- Magnetic core of the small generator that feeds a large alternator's field. It turns on the same shaft at 1,500 rpm.
- Shaft seat: 85.06 mm diameter, 50 mm long.
- Around it stands a fixed ring of eight magnet poles, 202 mm bore and 50 mm long. Each pole's body is 34 mm wide.
- It carries a three-phase winding of 288 conductors, each of four 1.6 mm wires, which must not fly out.
- Output after rectifying: 65 V, 55 A. That takes 3,580 W / 157 rad/s = 23 N·m.
- Two field leads of 6 mm diameter run through it lengthwise, 56 mm from the axis, at 12° and 258°.
- Cooling air passes; class H winding.
- 800 a year.

Eight poles at 1,500 rpm reverse the iron's field at 100 Hz, so a solid core would overheat. I stack 100 laminations of 0.5 mm electrical steel. That is 80,000 a year, which pays for a stamping die that also interlocks them.

Three phases under eight poles need 24 slots, one per phase and pole, with 12 conductors each. A slot 9 × 22 mm is then half filled by 97 mm² of copper. It opens by only 3 mm, so the tooth tips hold the varnished bundle of wires in.

The three teeth under a pole are together 32 mm wide at their roots, close to the pole's 34 mm, so they carry its flux. The leads pass through two 7 mm holes. Beside each hole 25 mm of iron remains, and half a pole's flux needs 17.

At 200 mm diameter the air gap is 1 mm. The bore is ground to 85 mm, a 0.06 mm press fit. It has to hold only 23 / 0.0425 = 540 N, so no key is needed. An epoxy coat insulates the slots.

The model, in CadQuery:

```python
"""Exciter rotor.

The shaft's axis is X, and x = 0 is the face of the engine's flywheel housing, 875 mm from the core's nearer end.
Angles run from +Y toward +Z.
"""

from math import cos, radians, sin
import cadquery as cq

ROTOR_LEAD_D = 6
FIELD_LEAD_ANGLES = (12, 258)
EXCITER_X = (-925, -875)
EXCITER_ROTOR_D = 200
EXCITER_SLOTS = 24
EXCITER_SLOT_W = 9
EXCITER_SLOT_R = (75, 97)
LEAD_PASS_R = 56
SHAFT_SEATS = {"exciter": 85}


def polar(radius, angle, centre=(0, 0)):
    return centre[0] + radius * cos(radians(angle)), centre[1] + radius * sin(radians(angle))


def field_lead_holes():
    return [polar(LEAD_PASS_R, angle) for angle in FIELD_LEAD_ANGLES]


stock = 0

(low, high), half = EXCITER_SLOT_R, EXCITER_SLOT_W / 2
length = EXCITER_X[1] - EXCITER_X[0]
plane = cq.Workplane("YZ", origin=(EXCITER_X[0], 0, 0))

core = (
    plane.circle(EXCITER_ROTOR_D / 2)
    .circle(SHAFT_SEATS["exciter"] / 2 - stock)
    .pushPoints(field_lead_holes())
    .circle((ROTOR_LEAD_D + 1) / 2)
    .extrude(length)
)

side = [(half, low), (half, high), (1.5, high), (1.5, EXCITER_ROTOR_D / 2 + 1)]
slot = (
    plane.polyline(side + [(-x, y) for x, y in reversed(side)])
    .close()
    .extrude(length)
)
for k in range(EXCITER_SLOTS):
    core = core.cut(slot.rotate((0, 0, 0), (1, 0, 0), 360 * k / EXCITER_SLOTS))

result = core
```
